At the free end of a 10 mm ball screw, a 6 x 15 x 5 mm bearing needs a housing that supports it radially but lets it move lengthwise, and that also carries a ring-shaped end stop. From the screw's axis and the rail's end face: the bearing lies 1.9 to 6.9 mm outside; M3 threads in the rail stand 24.5 mm to each side, 2 and 13 mm below the axis; the rail is 60 mm wide and reaches from 18 mm below the axis to 5 mm above it; the rail's channel floor is 10 mm below; a chamber wall stands 10.7 mm outside, and a passing carriage 14 mm above. The stop's foot is 16.4 mm across and 1.5 long with a 17 mm bead, its 3.5 mm head must end 5 mm inside the rail, it passes on 1,790 N of steady thrust and about 4,400 N when a runaway at 300 mm/s squeezes it by 3 mm, and 300 housings are built a year, without an alignment rig.

I mill this from 6061-T6, so that the bearing seat is bored square to the face that meets the rail.

The body is 9 mm thick and stays 1.7 mm from the chamber wall. The 15 mm seat is 7.8 deep and leaves the bearing 0.7 mm of room toward the rail. The outline follows the rail's section and rises to a crown 12 mm above the axis, which leaves 4.5 mm of wall over the bearing and 2 mm below the carriage.

A nose 19.4 mm across reaches 1.5 mm into the channel, 0.3 mm above its floor, and holds the stop in a seat with a snap groove. In a runaway the stop takes 1,790 N over 3 mm from the drive and 1.2 J from the moving parts, 6.6 J in all, so its force ends near 2 x 6.6 / 0.003 = 4,400 N. A hit on the stop pulls on the axis, above all four M3 screws, so the upper two carry it: 4,400 x 13 / 11 / 2 = 2,600 N each, or 520 MPa on 5.03 mm². The screws must be of class 12.9: class 8.8 yields at 640 MPa, and a stop that stiffens as it is squeezed can push harder than this sum.

Their holes are 3.4 mm, so the housing floats by 0.2 mm until the screw has centred it. That replaces dowels and a rig.

The model, in CadQuery:

```python
"""Far housing. z = 0 lies on the rail's end and z points away from the rail; the origin is on the screw's axis, and Y is up. The bearing floats in its seat, and the housing on its screws until the ball screw has centred it."""

import cadquery as cq

CLEAR = {1.6: 1.8, 2: 2.4, 2.5: 2.7, 3: 3.4, 4: 4.5, 5: 5.5}
COUNTERBORE = {1.6: 3.2, 2.5: 5.0, 3: 6.0, 4: 7.4, 5: 9.5}
LEAD_IN = 0.4  # chamfer at the mouth of each seat
AXIS_Z = 43  # the screw's axis above the underside of the bracket on which the rail lies
BED_T = 25
RAIL_FOOT = BED_T - AXIS_Z
RAIL_TOP = 5
END_HOLES = [(y, z) for y in (-24.5, 24.5) for z in (-2, -13)]
MOULD_PLAY = 0.1
FAR_BEARING = (6, 15, 5)
FAR_T, HOUSING_W, FAR_CROWN_W, FAR_CROWN, FAR_SLOPE, FAR_HOLLOW_R = 9, 58, 38, 12, 4, 4.5
FAR_SEAT, FAR_SINK, FAR_NOSE_L = 7.8, 3.5, 1.5
BUMPER_D = 16.4
BUMPER_SEAT = 1.5
BUMPER_BORE = 13
BEAD_D = 17
BEAD_GROOVE = 0.7
HOUSING_R = 1.5
HOUSING_EDGE = 0.4
NOSE_D = 19.4


def seat(body, side, d, depth):
    body = body.faces(side).workplane().circle(d / 2).cutBlind(-depth)
    rims = body.faces(side).edges("%CIRCLE")
    return rims.filter(lambda e: abs(e.radius() - d / 2) < 1e-4).chamfer(LEAD_IN)


def bumper_seat(body):
    body = seat(body, "<Z", BUMPER_D, BUMPER_SEAT)
    return (
        body.faces("<Z")
        .workplane(offset=BEAD_GROOVE - BUMPER_SEAT)
        .circle((BEAD_D + MOULD_PLAY) / 2)
        .cutBlind(-BEAD_GROOVE)
    )


def far_corners():
    """x, y and radius, anticlockwise."""
    half = [(HOUSING_W / 2, RAIL_FOOT, HOUSING_R), (HOUSING_W / 2, RAIL_TOP, HOUSING_R), (FAR_CROWN_W / 2 + FAR_SLOPE, RAIL_TOP, FAR_HOLLOW_R), (FAR_CROWN_W / 2, FAR_CROWN, HOUSING_R)]
    return half + [(-x, y, r) for x, y, r in reversed(half)]


part = cq.Workplane("XY").polyline([corner[:2] for corner in far_corners()]).close().extrude(FAR_T)
for x, y, radius in far_corners():
    part = part.edges(cq.selectors.NearestToPointSelector((x, y, FAR_T / 2))).fillet(radius)
part = part.faces(">Z").edges().chamfer(HOUSING_EDGE)
part = part.faces("<Z").workplane().circle(NOSE_D / 2).extrude(FAR_NOSE_L)

part = seat(part, ">Z", FAR_BEARING[1], FAR_SEAT)
part = part.faces(">Z").workplane().hole(BUMPER_BORE)
part = (
    part.faces(">Z")
    .workplane()
    .pushPoints(END_HOLES)
    .cboreHole(CLEAR[3], COUNTERBORE[3], FAR_SINK)
)
part = bumper_seat(part)

result = part
```
